The oil-tight front lid of a transformer's tap changer weighs 80 kg and comes off for service. It needs one lifting point for a site crane.

- The lid is an upright steel plate, 940 wide, 900 high and 12 mm thick. The lifting point belongs on its front face, 470 from the left edge and 778 above the lower edge.
- The lid's centre of gravity lies 328 below that point.
- A crane's shackle must go on and turn freely.
- The lid should hang close to upright, so that it can be guided back onto its bolts.
- The compartment's roof is 130 above the lifting point, and juts out 38 beyond the lid's face.
- It stays outdoors on the lid, from -20 to 40 C.
- One to a transformer, 60 a year.

The load is small: 80 kg is 785 N. With the eye 36 mm out from the lid, the foot bends with 785 x 36 / (12 x 70² / 6) = 2.9 MPa. So the shackle sets the sizes, not strength.

The lug is laser-cut from 12 mm mild steel, which welds straight to the lid. It stands on edge with its 70 mm foot upright, so the weight bends it the stiff way.

The eye is 28 mm and takes a shackle pin of up to 25. There is 22 mm between the eye and the lid for the shackle's end. Further out the lid would hang more askew; here the eye is 42 mm in front of the centre of gravity and 328 above it, a lean of about 7 degrees.

The lug reaches out 65, and its outer corners are rounded to 25. Because the roof juts out 38, the sling has to lean outward until the lid has been drawn forward.

CAD program (OpenSCAD, mm):

```openscad
// Lid lug.

$fn = 96;

t = 12;
out = 65;
h = 70;
r = 25;
eye = 28;
eye_out = 36;

// The lug's outline, with its outer corners rounded.
module outline() {
    hull() {
        translate([r - out, -h / 2])
            square([out - r, h]);
        for (v = [-1, 1])
            translate([r - out, v * (h / 2 - r)])
                circle(r);
    }
}

module lug() {
    rotate([90, 0, 90])
        linear_extrude(height = t, center = true)
            difference() {
                outline();
                translate([-eye_out, 0])
                    circle(d = eye);
            }
}

lug();
```
